This wheel takes the drive from a hobby servo's motor pinion (nine teeth, module 0.3, 20°, profile shift +0.45) on an axis 8.25 mm away, and hands 30 mN m at stall to a steel pinion on its own axis. That second pinion has ten teeth of module 0.3 with a shift of +0.45, turned down to 3.4 mm diameter where the wheel sits, and a 1.6 mm running bore that must not close up. Above the wheel's underside another wheel turns at 1.35 mm, the gear has 0.2 mm of end play, and a fixed post stands 7.35 mm from the axis and the wall of a fixed tower 7.27 mm; the wheel turns at about 3,000 rpm in grease.

The centres and module give 55 teeth between the two gears, so this one has 46 and the ratio is 5.1:1. Its shift of -0.45 answers the pinion's and brings the tip radius to 7.07 mm, 0.28 mm clear of the post and 0.2 mm clear of the tower.

The teeth carry only 30 mN m / 6.9 mm = 4.3 N. Brass C360 is ample, and it turns, broaches and hobs fast. A width of 1 mm leaves 0.35 mm under the next wheel, more than the end play.

A round press fit would hold the torque with little over 0.001 mm of grip: 30 mN m on a seat 3.4 mm across and 1 mm long takes 17 MPa at a friction of 0.1. But stub and hole may each be 0.007 mm off, so a press of 0.015 mm could shrink to 0.001 mm and slip, and a tighter one would close the pinion's bore further. Instead the hole is broached to the pinion's own ten teeth: it centres on their tips, is snug on their flanks and clears their roots. The press is then only 0.015 mm. It closes the pinion's bore by about 0.004 mm, or 0.008 mm with stub and hole at their tightest, and the bore still runs, as it has 0.015 mm of play on its pin.

CAD program (CadQuery, mm):

```python
"""First wheel."""

import math
import cadquery as cq

MESH_1 = (0.3, 20, (9, 0.45), (46, -0.45))  # the finest hob is module 0.3, so not module 0.25
MESH_2 = (0.3, 20, (10, 0.45), (51, -0.45))
BACKLASH = 0.02  # off each tooth
WHEEL_1_W = 1
STUB_1 = (2.8, 3.4, WHEEL_1_W)
FLANK_GRIP, STUB_GRIP = 0.015, 0.015


def pinion(mesh):
    return *mesh[:2], *mesh[2]


def wheel(mesh):
    return *mesh[:2], *mesh[3]


def tip_d(gear):
    """The pinions are topped, so that their teeth keep a land."""
    module, _, teeth, shift = gear
    return module * (teeth + 2 + 2 * shift - (0.2 if shift > 0 else 0))


def polar(radius, angle):
    return radius * math.cos(angle), radius * math.sin(angle)


def half_tooth(gear, r):
    """The angle from the middle of an involute tooth to its flank, at radius r."""
    module, angle, teeth, shift = gear
    alpha = math.radians(angle)
    thickness = module * (math.pi / 2 + 2 * shift * math.tan(alpha)) - BACKLASH
    roll = math.acos(min(module * teeth / 2 * math.cos(alpha) / r, 1))
    return thickness / (module * teeth) + math.tan(alpha) - alpha - math.tan(roll) + roll


def toothed(gear):
    """The outline of involute teeth, with one tooth on +x."""
    module, _, teeth, shift = gear
    r_tip, r_root = tip_d(gear) / 2, module * (teeth - 2.5 + 2 * shift) / 2
    pitch, r_flank, foot = 2 * math.pi / teeth, r_root + 0.4 * module, half_tooth(gear, r_root)
    toe = min(foot + 0.35 * module / r_root, foot + 0.8 * (pitch / 2 - foot))
    radii = [r_flank + (r_tip - r_flank) * k / 4 for k in range(5)]
    outline = cq.Workplane("XY").moveTo(*polar(r_root, -toe))
    for k in range(teeth):
        mid = k * pitch
        rising = [polar(r, mid - half_tooth(gear, r)) for r in radii]
        falling = [polar(r, mid + half_tooth(gear, r)) for r in reversed(radii)]
        outline = (
            outline
            .bezier([polar(r_root, mid - foot), rising[0]], includeCurrent=True)
            .spline(rising[1:], includeCurrent=True)
            .threePointArc(polar(r_tip, mid), falling[0])
            .spline(falling[1:], includeCurrent=True)
            .bezier([polar(r_root, mid + foot), polar(r_root, mid + toe)], includeCurrent=True)
            .threePointArc(polar(r_root, mid + pitch / 2), polar(r_root, mid + pitch - toe))
        )
    return outline.close()


def toothed_hole(gear, stub):
    """The hole of a wheel for the teeth of this pinion's stub: it centres on their tips, is snug on their flanks, and clears their roots."""
    teeth, r_pilot, r_tip = gear[2], stub[0] / 2, (stub[1] - STUB_GRIP) / 2
    pitch, r_mid = 2 * math.pi / teeth, (r_pilot + r_tip) / 2
    foot, waist, land = [half_tooth(gear, r) - FLANK_GRIP / 2 / r for r in (r_pilot, r_mid, r_tip)]
    outline = cq.Workplane("XY").moveTo(*polar(r_pilot, -foot))
    for k in range(teeth):
        mid = k * pitch
        outline = (
            outline
            .threePointArc(polar(r_mid, mid - waist), polar(r_tip, mid - land))
            .threePointArc(polar(r_tip, mid), polar(r_tip, mid + land))
            .threePointArc(polar(r_mid, mid + waist), polar(r_pilot, mid + foot))
            .threePointArc(polar(r_pilot, mid + pitch / 2), polar(r_pilot, mid + pitch - foot))
        )
    return outline.close()


result = (
    toothed(wheel(MESH_1)).extrude(WHEEL_1_W)
    .cut(toothed_hole(pinion(MESH_2), STUB_1).extrude(WHEEL_1_W))
)
```
